Design the bed of a separator that takes single M3 x 10 screws from a rail and drops them into a hose. 400 a year.

Origin: the bed's top, on the slider's axis, level with the rail's centreline. A 1 mm plate covers the bed, and the screw's shank hangs 9 mm below the bed's top. It moves from (x, y) = (4, 0) to (4, -15) and falls there into a hose outlet with a 10 mm spigot, 7 mm long, from below. A follower 3.8 wide and 9.9 deep slides behind the shank. Its rear end rests at y = 26 and needs 6 mm more to be put in. An air blast follows each drop.

The rail's end, 9.3 wide and 22 high, reaches in to x = 7.4 and down to z = -20.8, and vibrates.

On top: a cover, M3 at (±11, -28) and (±11, 16); a 47 N cylinder, 24 wide, from y = 30 to 70, M3 at (-8.5, 43) and (8.5, 57). A stand touches the face x = -15, with M4 at y = -20 and 8, z = -9.

Everything here refers to one top face, so I mill the bed from an aluminium block: groove, chute and threads from above, the outlet's seat from below.

The block is 30 mm wide, 104 mm long to carry the cylinder, and 18 mm thick. That thickness holds the 10 mm deep groove with the 7 mm seat beneath its end.

The groove is 4 mm wide. The 3 mm shank hangs free in it, and the follower fills it with 0.1 mm a side, so little of the blast escapes backward. Its straight part runs to y = 32.5, which leaves room to put the follower in. At the drop it opens into an 8 mm chute, wide enough for the head.

A notch 12 mm wide, cut in to x = 5, clears the rail by over 1 mm at the sides and 2.4 mm at its end. The M4 threads in the side stop short of the groove. The surface is anodised.

The part in OpenSCAD (millimetres):

```openscad
// Separator mount.

$fn = 96;
eps = 0.01;

WORK_LENGTH = 10;
PITCH = [[2, 0.4], [2.5, 0.45], [3, 0.5], [4, 0.7], [5, 0.8]];
FACE_X = 58;
CHANNEL_W = 14;
WALL_T = 8;
STROKE = 15;
SLIDE_X = FACE_X - CHANNEL_W / 2;
OUTLET_X = FACE_X - 3;
BOTTOM_PLATE_T = 1;
SLAB_T = 18;
MOUNT_Y = [-34, 70];
RAIL_NOTCH = 12;
CHUTE_D = 8;
GROOVE = [4, WORK_LENGTH - BOTTOM_PLATE_T + 1];
SLIDER_Y = [-14, 24];
SHUTTER_FLANGE = [2, 4.5];
SHUTTER_LEAD_IN = 6;
COVER_SCREWS = [for (side = [-1, 1], y = [-28, 16]) [side * (CHANNEL_W + WALL_T) / 2, y]];
PUSHER_Y = 30;
PUSHER_SCREWS = [[-8.5, 13], [8.5, 27]];
OUTLET_SEAT = [10, 7];
STAND_HOLE_Y = [-20, 8];

DROP = [OUTLET_X - SLIDE_X, -STROKE];
MOUNT_HALF = CHANNEL_W / 2 + WALL_T;
NOTCH_X = CHANNEL_W / 2 - 2;
SHUTTER_END = SLIDER_Y[1] + SHUTTER_FLANGE[0];
GROOVE_END = SHUTTER_END + SHUTTER_LEAD_IN + 0.5;

// A hole going down from the origin.
module bore(d, depth) {
    translate([0, 0, -depth])
        cylinder(d = d, h = depth + eps);
}

// A blind thread, drilled three pitches deeper.
module tapped(d, depth) {
    pitch = lookup(d, PITCH);
    bore(d, depth);
    bore(d - pitch, depth + 3 * pitch);
}

module rounded(width, height, radius) {
    offset(r = radius)
        square([width - 2 * radius, height - 2 * radius], center = true);
}

difference() {
    translate([-MOUNT_HALF, MOUNT_Y[0], -SLAB_T])
        cube([2 * MOUNT_HALF, MOUNT_Y[1] - MOUNT_Y[0], SLAB_T]);

    // the rail's end
    translate([NOTCH_X + WALL_T, 0, -SLAB_T - eps])
        linear_extrude(SLAB_T + 2 * eps)
            rounded(2 * WALL_T, RAIL_NOTCH, 3);

    // way of shank and shutter
    hull()
        for (y = [DROP[1], GROOVE_END])
            translate([DROP[0], y, 0])
                bore(GROOVE[0], GROOVE[1]);

    // chute and outlet seat
    translate([DROP[0], DROP[1], 0])
        bore(CHUTE_D, SLAB_T + eps);
    translate([DROP[0], DROP[1], -SLAB_T - eps])
        cylinder(d = OUTLET_SEAT[0], h = OUTLET_SEAT[1] + eps);

    for (p = COVER_SCREWS)
        translate([p[0], p[1], 0])
            tapped(3, 9);
    for (p = PUSHER_SCREWS)
        translate([p[0], PUSHER_Y + p[1], 0])
            tapped(3, 7);
    for (y = STAND_HOLE_Y)
        translate([-MOUNT_HALF, y, -SLAB_T / 2])
            rotate([0, -90, 0])
                tapped(4, 10.5);
}
```
